Job: close the electronics end of a robot arm's elbow. It is removed for service from the outside.

The cover stands on a 2 mm sheet plate over the elbow casting. The plate's outline is a circle of 102 mm radius about the joint's axis, joined by straight tangents to a lobe of 34 mm radius whose centre lies 135 mm off the axis, at 90°. Four M5 threads in the casting, on a 184 mm circle at 30°, 120°, 210° and 300°, are reached through the plate; 7 mm of thread should be used.

Under the cover are a round circuit board of 140 mm and its cables, which arch up to 90 mm above the plate. Nothing heavy rests on the cover, but it meets dust, splashes and the odd bump. Quantity: 200 a year.

The cover follows the plate's outline and rises 105 mm. With a 3 mm wall that leaves 102 mm inside, 12 mm over the cables.

The screws sit on the 92 mm radius, inside the 102 mm outline, so an outer rim would overhang the plate. Four flutes, 11 mm wide, run down the outside to a 3 mm sole instead. An M5 cap head of 8.5 mm and its key go straight down them. A 12 mm screw passes 3 mm of sole and 2 mm of plate, and leaves 7 mm in the casting.

ABS takes bumps without denting. Walls and flutes have 1° of draft in the same direction, so a two-part tool forms everything without slides. The hollow follows the flutes at the same 3 mm, which avoids thick spots and sink marks. The top edge is rounded to 4.5 mm.

Screws alone don't keep splashes out: with the rim bare on the plate, and the plate bare on the casting, water can creep in to the circuit board all the way round. So both joints get an unbroken thin bead of MS polymer sealant. On the casting it is a ring inside the screws; under the cover it follows the rim, lobe included, and passes each screw on the inside, so water that runs down a flute and past the screw stays outside too. The cover's bead is cut for service and laid anew; the other keeps the plate on the casting meanwhile.

CAD program (CadQuery, mm):

```python
"""Elbow cover."""

from math import acos, cos, degrees, radians, sin
import cadquery as cq

CLEAR = {3: 3.4, 4: 4.5, 5: 5.5, 6: 6.6, 8: 9, 10: 11, 12: 13.5}
MOULD_DRAFT = 1
ELBOW_D = 204
ELBOW_LENGTH = 195
ELBOW_END = 302
ELBOW_PCD = 184
ELBOW_PLATE_T, ELBOW_COVER_T = 2, 3
ELBOW_LOBE = (135, 34)
ELBOW_SCREWS = (30, 360, 4)  # first angle, sweep, count


def polar(r, angle):
    return r * cos(radians(angle)), r * sin(radians(angle))


def elbow_cover_outline(inset):
    """The plate's outline, so much smaller all round: a circle with a lobe on +y."""
    r, (reach, lobe) = ELBOW_D / 2 - inset, ELBOW_LOBE
    flare = degrees(acos((ELBOW_D / 2 - lobe) / reach))
    x0, y0 = polar(r, 90 - flare)
    x, y = polar(lobe - inset, 90 - flare)
    return (
        cq.Workplane("XY")
        .moveTo(x0, y0)
        .lineTo(x, reach + y)
        .threePointArc((0, reach + lobe - inset), (-x, reach + y))
        .lineTo(-x0, y0)
        .threePointArc((0, -r), (x0, y0))
        .close()
    )


def elbow_cover_form(inset):
    """The cover's outside, or its hollow; four flutes run down to the screws."""
    height, sole = ELBOW_END - ELBOW_LENGTH - ELBOW_PLATE_T - inset, ELBOW_COVER_T - inset
    width = 11 + 2 * inset
    flutes = (
        cq.Workplane("XY", origin=(0, 0, sole))
        .polarArray(1.2 * ELBOW_PCD / 2, *ELBOW_SCREWS)
        .slot2D(0.4 * ELBOW_PCD / 2 + width, width)
        .extrude(height - sole, taper=-MOULD_DRAFT)
    )
    return (
        elbow_cover_outline(inset)
        .extrude(height, taper=MOULD_DRAFT)
        .faces(">Z")
        .edges()
        .fillet(4.5 - inset)
        .cut(flutes)
    )


# The rim is set in a bead of sealant, which passes each screw on the inside
screw_holes = (
    cq.Workplane("XY")
    .polarArray(ELBOW_PCD / 2, *ELBOW_SCREWS)
    .circle(CLEAR[5] / 2)
    .extrude(ELBOW_COVER_T)
)
cover = elbow_cover_form(0).cut(elbow_cover_form(ELBOW_COVER_T)).cut(screw_holes)

result = cover
```
